A clamp bar must press on an aluminium heat sink at one point, so that the heat sink can tilt until it lies flat on the device below. This part stands between them, in a flat-floored recess 28 mm across and 3 mm deep, centred on the device's axis. The bar above has a flat underside 27.7 mm wide, in steel of about 40 HRC, and must clear the surface around the recess by at least 4 mm. The force is up to 34 kN. The bar's ends, 105 mm apart at the bolts, may be 0.4 mm out of level, and the force must then stay within 1 mm of the axis. Yearly need: 5,000.

The top is a dome and its radius is a compromise. At 100 mm, a bar 0.4 mm out of level over 105 mm moves the contact 0.38 mm, inside the limit. The contact pressure peaks near 2,060 MPa at 34 kN, which may dimple the bar slightly. Half the radius would halve the movement but raise the pressure by about 60%.

The underside is flat and fills the recess: 27.8 mm across with a 0.5 mm chamfer, so the aluminium sees 34,000/564 = 60 MPa. A height of 9 mm holds the bar 6 mm clear of the surface around it.

It is a round part with one domed face, so I turn it from 42CrMo4 bar, harden it to 45 HRC and zinc plate it. Steel this hard can take up hydrogen in plating and crack later under the steady clamp force, so I have it baked at about 200 °C straight after plating.

The part in CadQuery (millimetres):

```python
"""Pivot pad. Domed pivot: the heat sink tilts under the bar until it lies flat on the device."""

import cadquery as cq

BREAK = 0.5  # chamfer around the underside
PAD_D, PAD_H = 27.8, 9
PAD_DOME_R = 100  # nuts level within 0.4 keep the force within 0.4 of the axis

dome = cq.Workplane("XY", origin=(0, 0, PAD_H - PAD_DOME_R)).sphere(PAD_DOME_R)

result = (
    cq.Workplane("XY")
    .circle(PAD_D / 2)
    .extrude(2 * PAD_H)
    .intersect(dome)
    .faces("<Z")
    .edges()
    .chamfer(BREAK)
)
```
